Job: fasten the travelling end of a cable drag chain under a machine's carriage. Datum: the last link's pivot axis and the middle plane.

The link offers two ears, 11.8 to 13.5 mm from the middle, with 5.5 mm holes. A groove as wide as the hole leads in from each ear's edge, its floor at 12.65 mm there and 12.4 mm at the hole. The bracket must snap in lengthwise by hand. On the link's centre line, beyond the hole, a 20° stop tooth stands outside radius 5.2 mm, between 10 and 11.8 mm from the middle. The recess round the pivot is R7.9.

The bracket must turn 60° into the bend. It must also turn at least 5° the other way, since the chain arrives at a slope and the carriage is level.

The carriage's face is flat, 7.5 mm from the axis on the bend's outside, and takes M3 countersunk screws to ISO 7046. It ends at least 1 mm short of the axis, since the chain arches up past it. A cable bundle of 17 x 8 mm passes between the ears. Loads are 20 N lengthwise and 0.3 Nm. Dust, no grease, 0 to 60 °C; 50,000 a year.

Two ears with pins go between the link's ears. They are R7.5, 1.6 mm thick, and leave 20 mm for the cables and 0.2 mm of play at each side.

The pins are 5.3 mm in diameter and reach 13.2 mm from the middle, 0.8 mm behind the groove's floor at the hole. The leading half is ramped at 15° down to 12.5 mm, so that it enters the groove at 12.65.

Each ear is notched outside radius 5 mm for the link's tooth. The notch runs from -16° to 70°. Less half the tooth at each end, that lets the bracket turn 60° into the bend and 6° back, so it lies level where the chain slopes by 5°.

The base is 2.5 mm thick. Its three 3.4 mm holes lie 11.5 and 18.5 mm from the axis, countersunk to 6.5 mm from the cables' side so that the heads sink in.

PA6-GF30, injection moulded: the core forms channel and screw holes, and slides form ears and pins.

The model, in CadQuery:

```python
"""Moving bracket, drawn upside down: at work its base is on top.

The origin is on the pivot axis, in the middle plane; +x is toward the chain, +z the inside of the bend.
"""

from math import asin, cos, degrees, radians, sin, tan
import cadquery as cq

PITCH = 18
WIDTH, HEIGHT = 27, 15
PASSAGE_W, PASSAGE_H = 20, 10
BEND_R = 18
PLAY = 0.2  # running fits
DRAFT = 0.5
EDGE_R = 0.3
ROOT_R = 0.5  # inside corners of channel and stop notch
INNER_EAR = 1.6
SEAM = 0.4  # between an ear and its neighbour's shoulder
HOLE_D = 5.5
PIN_SUNK = 0.3
PIN_RAMP = 15  # degrees, on the leading half of the tip
HUB_R = 5
TOOTH = 20  # degrees
BACK_SWING = 6  # degrees past straight at the moving bracket, which lies level at the arch's end
CROSSBAR_W = 9
BAR_R = 0.6
BRACKET_L = 23
BASE_FROM = 7
TIP_H, TIP_R = 6, 1
ROOT_TO = 10.5  # the wall has its full thickness this far
SCREW_D, SINK_D = 3.4, 6.5  # M3 clearance to ISO 273; ISO 7046 heads sink below the cables
SCREW_FROM, SCREW_ALONG, SCREW_ACROSS = 11.5, 7, 10
SWING = round(2 * degrees(asin(PITCH / 2 / BEND_R)))
TAPER = tan(radians(DRAFT))
EAR_R = HEIGHT / 2
SHOULDER_R = EAR_R + SEAM
SHOULDER_END = (PITCH - CROSSBAR_W) / 2
BAR_T = (HEIGHT - PASSAGE_H) / 2
Y_IN, Y_OUT = PASSAGE_W / 2, WIDTH / 2
Y_LAP = Y_IN + INNER_EAR
Y_TIP = Y_OUT - PIN_SUNK


def side(y):
    """A workplane parallel to the near side plate, y from the middle, facing outward."""
    return cq.Workplane("XZ", origin=(0, -y, 0))


def polar(r, angle):
    return r * cos(radians(angle)), r * sin(radians(angle))


def sector(hub, start, end, corner_r):
    """A wedge about the pivot, from the hub to beyond the ear."""
    return (
        side(0)
        .moveTo(*polar(hub, start))
        .lineTo(*polar(HEIGHT, start))
        .lineTo(*polar(HEIGHT, end))
        .lineTo(*polar(hub, end))
        .threePointArc(polar(hub, (start + end) / 2), polar(hub, start))
        .close()
        .extrude(Y_LAP)
        .edges("|Y")
        .edges(cq.selectors.BoxSelector((-hub, -Y_LAP, -hub), (hub, 0, hub)))
        .fillet(corner_r)
    )


def ear_room():
    """What the neighbour's ear sweeps; the shoulder lies toward +x, and slopes back for the full bend."""
    dx, dz = polar(SHOULDER_END, -SWING)
    corners = [
        (SHOULDER_END, EAR_R),
        (-HEIGHT, EAR_R),
        (-HEIGHT, -EAR_R),
        (SHOULDER_END, -EAR_R),
        (SHOULDER_END, 0),
        (SHOULDER_END + dx, EAR_R + dz),
    ]
    depth = Y_OUT - Y_LAP
    swept = side(Y_LAP).circle(SHOULDER_R).extrude(depth)
    return swept.union(side(Y_LAP).polyline(corners).close().extrude(depth))


def inner_ear_cut(least):
    """Taken from a full side plate, it leaves an inner ear whose notch stops the bend at least and at SWING degrees."""
    notch = sector(HUB_R, least - TOOTH / 2, SWING + TOOTH / 2, ROOT_R)
    return ear_room().mirror("YZ").union(notch)


def pivot_pin():
    """The near pin, ramped toward +x just enough to enter the groove; pull bears on its tall side, push on its low one."""
    ramp = (
        cq.Workplane("XY")
        .polyline([
            (0, -Y_TIP),
            (HOLE_D, -Y_TIP),
            (HOLE_D, -Y_TIP + HOLE_D * tan(radians(PIN_RAMP))),
        ])
        .close()
        .extrude(HOLE_D, both=True)
    )
    pin = side(Y_LAP).circle((HOLE_D - PLAY) / 2).extrude(Y_TIP - Y_LAP).cut(ramp)
    # The pin sits toward the bend's outside, where the hanging link takes up the play
    return pin.translate((0, 0, -PLAY / 2))


def channel(half):
    """Corners of the drafted room between two side plates, in the y-z plane, open toward +z."""
    floor, mouth = -PASSAGE_H / 2, half + HEIGHT * TAPER
    return [(-half, floor), (half, floor), (mouth, floor + HEIGHT), (-mouth, floor + HEIGHT)]


def bracket_base(way):
    """The base and its three screw holes, toward way (+1 or -1) in x."""
    holes = [(SCREW_FROM, 0), *[(SCREW_FROM + SCREW_ALONG, s * SCREW_ACROSS / 2) for s in (-1, 1)]]
    return (
        cq.Workplane("XY", origin=(0, 0, -EAR_R))
        .center(way * (BASE_FROM + BRACKET_L) / 2, 0)
        .rect(BRACKET_L - BASE_FROM, PASSAGE_W)
        .extrude(BAR_T)
        .edges(cq.selectors.NearestToPointSelector((way * BASE_FROM, 0, BAR_T - EAR_R)))
        .fillet(BAR_R)
        .faces(">Z")
        .workplane(origin=(0, 0, 0))
        .pushPoints([(way * x, y) for x, y in holes])
        .cskHole(SCREW_D, SINK_D, 90)
    )


def bracket_cheek(way, high, slope_from):
    """The near cheek before its ear is cut: round at the pivot, then level, then sloping to the tip."""
    cheek = (
        side(Y_IN)
        .moveTo(0, -EAR_R)
        .lineTo(way * BRACKET_L, -EAR_R)
        .lineTo(way * BRACKET_L, TIP_H - EAR_R)
        .lineTo(way * slope_from, high - EAR_R)
        .lineTo(0, high - EAR_R)
        .threePointArc((-way * EAR_R, 0), (0, -EAR_R))
        .close()
        .extrude(Y_OUT - Y_IN)
        .edges("|Y")
        .edges(cq.selectors.BoxSelector(
            (way * TIP_R, -Y_OUT, BAR_T - EAR_R),
            (way * (BRACKET_L + 1), -Y_IN, HEIGHT),
        ))
        .fillet(TIP_R)
        .faces("<Y")
        .edges()
        .fillet(EDGE_R)
    )
    for start, half in ((-EAR_R, Y_IN), (ROOT_TO, Y_LAP)):
        cheek = cheek.cut(
            cq.Workplane("YZ", origin=(way * start, 0, 0))
            .polyline(channel(half))
            .close()
            .extrude(way * (BRACKET_L - start))
        )
    root = (way * (ROOT_TO + BRACKET_L) / 2, -Y_LAP, BAR_T - EAR_R)
    return cheek.edges("|X").edges(cq.selectors.NearestToPointSelector(root)).fillet(ROOT_R)


near = (
    bracket_cheek(-1, HEIGHT, BASE_FROM)
    .cut(inner_ear_cut(-BACK_SWING))
    .union(pivot_pin())
)

result = bracket_base(-1).union(near).union(near.mirror("XZ"))
```
